- A winch's rope guide slides along this piece as the rope winds, and leans on it when the load swings.
- Datum: the middle between the winch's two side plates.
- Side plates: inner faces at ±100 mm, each 15 mm thick, with a reamed 14 mm hole right through, chamfered 0.5 mm at the inner face, so that its mouth is 15 mm across. The piece also keeps the plates apart.
- Guide: two PTFE-lined bushes, 16 mm bore and 15 mm long, whose outer ends are 46 mm apart. It travels 75 mm each way.
- Load: 200 kg swinging 20°. Across this piece it brings up to 1.4 kN, shared by both bushes; along it, it tips the guide with 79 N m. Both can come anywhere on the travel.
- Damp, gritty air; no lubricant.
- 1,000 a year.

Bending is worst when the load swings along the rod with the guide at one end: 79 / 0.2 × 0.16 = 63 N m, or 157 MPa in a 16 mm solid rod. Hardened stainless 420 carries several times that. The lined bushes are the other reason for it: they last only on a hard, smooth surface that doesn't rust, and a plated soft steel would wear through under grit.

The rod is 230 long. Its ends are turned down to 14.04, for a press fit through the full thickness of the side plates. The shoulders at ±100 set the plates' distance, so that no separate spacer is needed. The chamfer at each end of the running part is only 0.2 x 0.2 mm, because the chamfered mouth of the hole is 15 mm across: the shoulder is 15.57 across, and the plate stands on a flat ring 0.28 wide. With a chamfer of 0.5 x 1 the shoulder's flat would end at 15 too, and the plate would meet only an edge. The running part is ground to 15.97, which leaves the bushes a little play.

Both ends are alike, so it can't go in the wrong way round. It is turned from bar, hardened, then ground between centres, which keeps ends and running surface on one axis.

The part in build123d (millimetres):

```python
"""Guide rod."""

from build123d import *

CHEEK_X, CHEEK_T = 100, 15
ROD_D = 16
ROD_END_D = 14
ROD_END = CHEEK_X + CHEEK_T
ROD_HALF = [(0, ROD_END), (ROD_END_D / 2 - 0.5, ROD_END), (ROD_END_D / 2 + 0.02, ROD_END - 1), (ROD_END_D / 2 + 0.02, CHEEK_X), (ROD_D / 2 - 0.215, CHEEK_X), (ROD_D / 2 - 0.015, CHEEK_X - 0.2)]  # the shoulder reaches past the hole's chamfered mouth
section = [*ROD_HALF, *[(r, -z) for r, z in ROD_HALF[::-1]]]
axis = Plane.XY

with BuildPart() as part:
    with BuildSketch(Plane(axis.origin, x_dir=axis.x_dir, z_dir=-axis.y_dir)):
        Polygon(*[p for p, q in zip(section, [*section[1:], section[0]]) if p != q], align=None)
    revolve(axis=Axis(axis.origin, axis.z_dir))

result = part.part
```
